Two large flat sheets on the kebab robot's column drum and bulge: a 1.5 mm heat wall and a 1.2 mm door, both of 304 steel. Design one stiffener that suits both. Two go on the wall and three on the door, which makes 300 a year.

On the wall they lie level between insulation boards 25 mm thick. The gap between boards is 62 mm high, and there are 889 mm between the frame and a seam at the other end. On the door they lie level too, in a clear width of over 900 mm; the frame stands 20 mm behind the door's sheet.

The load is only a hand's push or a person leaning. The wall gets hot on its far side. Nothing may show or mark on the outer faces.

The tighter room of the two places sets the envelope: 62 mm high, 889 mm long and 20 mm deep. A channel 60 mm wide, 880 mm long and 16 mm deep fits both.

It is laser cut and folded from 1.2 mm 304 sheet. The same steel as the panels grows with them in the heat and spot-welds to them without screws through the outer face. An ordinary spot weld would still dent and tint that face, so a broad flat copper electrode must back it at each weld, and what tint is left is cleaned off electrolytically, since pickling would leave a dull patch at each weld. The 60 mm wide back gives the welds their land, and the two flanges stand away from the panel.

Depth does the work. The channel's second moment of area is about 2,200 mm⁴, against 9 mm⁴ for a flat strip of the same width and thickness, so it is some 250 times as stiff. The ends stay open, since they meet nothing.

CAD program (build123d, mm):

```python
"""Stiffener."""

import math
from build123d import *

SKIN = 1.5
CHANNEL_W, CHANNEL_D, THIN_SKIN, STIFFENER_L = 60, 16, 1.2, 880  # the stiffener's width, depth, sheet and length


def folded(points, t=SKIN, radius=None):
    """The section of a folded sheet. The points run along one face, the metal lies to their left, bends have an inside radius of t unless one is given."""
    radius = radius or t
    points = [Vector(*p) for p in points]
    ways = [(b - a).normalized() for a, b in zip(points, points[1:])]
    lefts = [Vector(-w.Y, w.X) for w in ways]
    edges, ends = [], []
    for depth in (0, t):
        here = points[0] + lefts[0] * depth
        for k in range(1, len(ways)):
            turn = math.atan2(ways[k - 1].cross(ways[k]).Z, ways[k - 1].dot(ways[k]))
            r = radius + t if turn > 0 else -radius
            centre = points[k] - ways[k - 1] * (r * math.tan(turn / 2)) + lefts[k - 1] * r
            arc = [centre - n.normalized() * (r - depth) for n in (lefts[k - 1], lefts[k - 1] + lefts[k], lefts[k])]
            edges += [Edge.make_line(here, arc[0]), Edge.make_three_point_arc(*arc)]
            here = arc[2]
        edges.append(Edge.make_line(here, points[-1] + lefts[-1] * depth))
    ends = [Edge.make_line(points[k], points[k] + lefts[k] * t) for k in (0, -1)]
    return Face(Wire.combine(edges + ends)[0])


w = CHANNEL_W
depth = CHANNEL_D
length = STIFFENER_L
t = THIN_SKIN
radius = None

with BuildPart() as body:
    extrude(folded([(-w / 2, depth), (-w / 2, 0), (w / 2, 0), (w / 2, depth)], t, radius), length / 2, both=True)

result = body.part
```
